The mouth of a silt-gathering hood is open at the front, and its upper edge needs a member from side to side. It keeps the side plates apart and takes knocks.

- Datum: the hood's centre plane and the member's own centre line, which is level and runs across the hood.
- The side plates' inner faces are 292 mm to either side.
- In the middle, a steel column 120 wide stands close behind and leans back by 14°. Its front face is 14 behind the centre line, and the member is to be joined to it.
- A rotating auger sweeps to within 46 of the centre line from below.
- The robot can push with 2.4 kN, and an obstacle may meet the member anywhere.
- Under water with grit; 40 a year.

The centre column halves the span, which leaves 232 mm held at both ends. The worst knock falls a third of the way from column to side plate and bends the member most at the column: 2.4 kN × 232 × 4 / 27 = 82 N m. A square tube resists this from any direction, so I saw S235 tube, 25 × 25 × 2, to 584 and weld it to both sides and the column. Tipped back by 28.6°, it meets the column with its upper rear edge.

The tube is weakest when the knock comes on one of its edges: it then has about 930 mm³, against 1,200 square to a face. That gives about 89 MPa, well under the steel's yield of 235.

The front edge stays whole. Notches 9 deep in it would break through the 2 mm wall near its top, and the tube would fill with water and grit that can't run out, and rust from inside, where no paint reaches. At the column they would also leave only about 500 mm³, and so 165 MPa. Nothing in the brief calls for them. A plate 20 × 20 × 3, its corners rounded by 2 mm to suit the bore, is welded into each end to seal it, so that the seal doesn't hang on the joint with the side plates. It lies flush with the tube's end, and its outer edges are bevelled by 2 mm, so that the weld still holds when it is dressed flush to keep the 584.

The 25 mm depth leaves about 30 mm to the auger.

The model, in CadQuery:

```python
"""Top bar. X runs along it, Y out of the hood's mouth and Z up, before it is tipped back by 28.6 degrees."""

import cadquery as cq

PLATE = 8
HOOD_HALF = 300
HOOD_IN = HOOD_HALF - PLATE
BAR = 25
BAR_WALL = 2
END_T = 3  # the plates that seal the tube's ends


def rounded_bar(length, w, h, radius):
    return cq.Workplane("XY").box(length, w, h).edges("|X").fillet(radius)


bar = rounded_bar(2 * HOOD_IN, BAR, BAR, 2 * BAR_WALL)
# each end plate with its weld, which fills the bore
bore = rounded_bar(2 * (HOOD_IN - END_T), BAR - 2 * BAR_WALL, BAR - 2 * BAR_WALL, BAR_WALL)

result = bar.cut(bore)
```
